In each of a prosthetic hand's five digits a motor drives a hardened steel worm, which climbs round a wheel that stands still. You design the wheel; 1250 are needed a year.

Datum: the wheel's centre, with angles from the back of the hand toward the fingertips. The worm is single-start and right-handed, lead 2.2 mm, pitch diameter 8 mm, 7.5 mm long, its axis 12.8 mm from the centre. Its thread is 0.2 mm thinner than half its lead. It travels from -70° to +20°.

The wheel sits on a 3 mm spindle in a slot 4.06 mm wide. An M2 screw crosses the slot 7.5 mm from the centre, at -135°, to keep it from turning. In the four fingers a 0.7 mm cord that curls the fingertip must be anchored in the wheel and wind onto it from about 90°, at a radius near 6.4 mm; it pulls with up to 300 N.

A hanging load brings 4.7 N m. The drive is greased.

A steel worm under load wants a softer partner that slides well in grease, so the wheel is phosphor bronze. It has 25 teeth of module 0.7, a pitch radius of 8.8 mm and a 5° helix to match the worm's lead.

The hanging load puts 4.7 / 0.0088 = 534 N on the teeth. Bronze is the weaker metal, so its teeth take the room that the worm's thin thread leaves: they are 0.17 mm thicker than half a pitch.

The blank is turned and hobbed all round. Twelve teeth stay, from -122° to +50°, which covers the worm's travel and half its length at each end. The rest is milled away to a rounded drum for the cord. A half-round notch at the rim takes the M2 screw.

The cord loops round a 1.2 mm post pressed through the wheel, inside a pocket 2.7 mm wide. It hangs on the post and needs no knot there. When the finger shuts, the cord turns about 30° over the pocket's mouth onto the drum, under up to 300 N. A sharp edge there would cut the cord, so the mouth is rounded to 0.5 mm all round, and polished. The walls beside the pocket are 0.65 mm thick and leave room for little more. The wheel is 4 mm thick, with 0.06 mm of play in its slot.

The part in FreeCAD (millimetres):

```python
"""Worm wheel."""

import FreeCAD as App
import Part
from FreeCAD import Vector
from math import acos, atan2, cos, degrees, pi, radians, sin, tan

Z = Vector(0, 0, 1)
ANCHOR = (-5.3, -5.3)
SHAFT_D = 3
MODULE, WHEEL_TEETH, HELIX, BACKLASH, WHEEL_W, DRUM_R = 0.7, 25, 5, 0.03, 4, 6.4
THICKER = 0.2  # the steel worm's thread is this much thinner than half a pitch, and the bronze teeth as much thicker, less the backlash
PRESSURE = 20
WHEEL_R = MODULE * WHEEL_TEETH / cos(radians(HELIX)) / 2


def polar(r, angle):
    return r * cos(radians(angle)), r * sin(radians(angle))


def line(a, b):
    return Part.LineSegment(a, b).toShape()


def arc(a, b, c):
    return Part.Arc(a, b, c).toShape()


def outline(corners):
    """A face through corners (x, y), or (x, y, radius) where they are rounded."""
    ends = []
    for before, here, after in zip([corners[-1], *corners], corners, [*corners[1:], corners[0]]):
        p = Vector(*here[:2])
        if len(here) == 2:
            ends.append([p])
            continue
        a, b = (Vector(*before[:2]) - p).normalize(), (Vector(*after[:2]) - p).normalize()
        half = acos(a.dot(b)) / 2
        ends.append([p + a * (here[2] / tan(half)), p + (a + b).normalize() * (here[2] / sin(half) - here[2]), p + b * (here[2] / tan(half))])
    edges = []
    for here, after in zip(ends, [*ends[1:], ends[0]]):
        edges += [arc(*here)] if len(here) == 3 else []
        edges += [line(here[-1], after[0])] if (here[-1] - after[0]).Length > 1e-5 else []
    return Part.Face(Part.Wire(edges))


def teeth(module, count, helix=0, backlash=BACKLASH - THICKER):
    """An involute gear's outline, with a tooth on +x."""
    pitch, slant = module * count / cos(radians(helix)) / 2, atan2(tan(radians(PRESSURE)), cos(radians(helix)))
    base, tip, root = pitch * cos(slant), pitch + module, pitch - 1.25 * module
    involute = lambda a: tan(a) - a
    half = lambda r: degrees(pi / 2 / count - backlash / 2 / pitch + involute(slant) - involute(acos(min(base / r, 1))))
    start, edges = max(base, root + 0.1 * module), []
    for a in (360 * k / count for k in range(count)):
        rise, fall = ([Vector(*polar(r, a + s * half(r))) for r in (root, start, (start + tip) / 2, tip)] for s in (-1, 1))
        edges += [line(*rise[:2]), arc(*rise[1:]), line(rise[3], fall[3]), arc(*fall[:0:-1]),
                  line(fall[1], fall[0]), line(fall[0], Vector(*polar(root, a + 360 / count - half(root))))]
    return Part.Wire(edges)


def worm_teeth(width):
    """A worm wheel's right-handed teeth, centred on z = 0."""
    # The hob is fed across the face and can't be plunged, so the throat is bedded in by running the greased stage under load
    twist = degrees(width / 2 * tan(radians(HELIX)) / WHEEL_R)
    sections = []
    for s in (-1, 1):
        section = teeth(MODULE, WHEEL_TEETH, HELIX)
        section.Placement = App.Placement(Z * (s * width / 2), App.Rotation(Z, s * twist))
        sections.append(section)
    return Part.makeLoft(sections, True, True)


TOOTH_STEP = 360 / WHEEL_TEETH
TENDON_POST, TENDON_MOUTH = Vector(*polar(4.9, 24)), Vector(*polar(5.9, 50))
TENDON_POST_D, TENDON_POCKET = 1.2, (2.7, 6.7)  # the pocket's diameter and depth
TENDON_LIP = 0.5  # rounding of the pocket's mouth, over which the loaded cord turns; it is polished
TO_POST = (TENDON_POST - TENDON_MOUTH).normalize()


def wheel_blank():
    """Teeth are kept where the worm walks; the rest is the tendon's drum and the seat of the anchor screw."""
    first, last = 3.5 * TOOTH_STEP, -8.5 * TOOTH_STEP
    face = outline([polar(7.7, last), polar(12, last), (0, -16), (16, -16), (16, 16), polar(12, first), (*polar(5.2, first), 0.85), (*polar(DRUM_R + 0.2, first + 24), 2.6),
                    (*polar(DRUM_R + 0.6, first + 60), 3.3), (-4.2, 0.6, 3), (-6.8, -3.9)])
    face.translate(Z * -WHEEL_W)
    seat = Part.makeCylinder(1.02, 2 * WHEEL_W, Vector(*ANCHOR, -WHEEL_W))
    seat.rotate(Vector(*ANCHOR, 0), Z, 225)  # the cylinder's seam faces away from the wheel
    return face.extrude(Z * (2 * WHEEL_W)).cut(seat)


def at_mouth(edge):
    """Whether an edge lies on the pocket's wall, where the pocket opens on the drum."""
    p = edge.valueAt(edge.getParameterByLength(edge.Length / 2)) - TENDON_MOUTH
    return p.cross(TO_POST).Length < TENDON_POCKET[0] / 2 + 0.01 and p.dot(TO_POST) < 0.5


wheel = worm_teeth(WHEEL_W).common(wheel_blank())
wheel = wheel.cut(Part.makeCylinder(SHAFT_D / 2, WHEEL_W, Z * (WHEEL_W / 2), -Z))
wheel = wheel.cut(Part.makeCylinder(TENDON_POST_D / 2, WHEEL_W, TENDON_POST + Z * (WHEEL_W / 2), -Z))
wheel = wheel.cut(Part.makeCylinder(TENDON_POCKET[0] / 2, TENDON_POCKET[1], TENDON_MOUTH - TO_POST * 2.5, TO_POST))
wheel = wheel.makeFillet(TENDON_LIP, [e for e in wheel.Edges if at_mouth(e)])

result = wheel
Part.show(result)
```
